Four hundred a year of these: the upper half of a joint that fixes a belt's end to a moving slide.

Heights are from the slide's top. Below you is a grooved plate that takes the belt's teeth. Its middle is 32 mm wide, 48 mm long and 8 mm high; on both sides it steps down to feet 4 mm high, out to 54 mm. The belt is 30 mm wide and stands 2.24 mm above the middle part. It should be squeezed by about 0.2 mm, the same every time, however hard the fitter tightens. M4 threads in the slide are at ±14 mm along and ±21.5 mm across, and the plate has clear holes for them. The belt pulls up to 784 N. A cover strip passes 24 mm up, and the way in is 56 mm wide.

The squeeze must not depend on the screws, so the clamp stands on hard stops. Its feet rest on the lower plate at 4 mm, and its channel is 6 mm deep, which puts the roof at 10 mm. That leaves 2.0 mm for a belt of 2.24 mm. The teeth carry the pull, and the clamp only keeps them from climbing out of their grooves.

The channel is 32.6 mm wide, so it drops over the 32 mm middle with 0.3 mm on each side. The roof is 5 mm thick across that span. The whole is 48 x 54 mm and 11 mm high, so it passes through the opening, and its 4 mm screw heads stay 5 mm under the strip.

It is milled from 6061-T6: outline and channel from below, then faced and drilled 4.5 mm for the four screws.

The part in FreeCAD (millimetres):

```python
"""Belt clamp. x runs along the belt, and the slide's top lies at z = 77, so the feet are at 81 and the roof at 87."""

import FreeCAD as App
import Part
from FreeCAD import Vector

SIDES = (-1, 1)
CLEAR = {3: 3.4, 4: 4.5, 5: 5.5, 6: 6.6}


def both(*sizes):
    return [side * size for size in sizes for side in SIDES]


MAIN_PITCH = 8
MAIN_W = 30
RAIL_Z = 34
BLOCK_H = 30
SLIDE_W = 54
SLIDE_T = 13
SLIDE_Z = RAIL_Z + BLOCK_H
SLIDE_TOP = SLIDE_Z + SLIDE_T
GRIP_TEETH = 6
GRIP_FOOT = 4
GRIP_W = MAIN_W + 2
GRIP_SCREW = (14, 21.5)
GRIP_L = GRIP_TEETH * MAIN_PITCH
CLAMP_FOOT_Z, CLAMP_Z, CLAMP_TOP, CLAMP_GAP = SLIDE_TOP + GRIP_FOOT, 87, 92, GRIP_W + 0.6  # its feet seat with the belt's back squeezed by 0.2
GRIP_SCREWS = [(x, y) for x in both(GRIP_SCREW[0]) for y in both(GRIP_SCREW[1])]

clamp = Part.makeBox(GRIP_L, SLIDE_W, CLAMP_TOP - CLAMP_FOOT_Z, Vector(-GRIP_L / 2, -SLIDE_W / 2, CLAMP_FOOT_Z))
gap = Part.makeBox(GRIP_L, CLAMP_GAP, CLAMP_Z - CLAMP_FOOT_Z, Vector(-GRIP_L / 2, -CLAMP_GAP / 2, CLAMP_FOOT_Z))
clamp = clamp.cut(gap)
for x, y in GRIP_SCREWS:
    clamp = clamp.cut(Part.makeCylinder(CLEAR[4] / 2, CLAMP_TOP - CLAMP_FOOT_Z, Vector(x, y, CLAMP_FOOT_Z)))

result = clamp
Part.show(result)
```
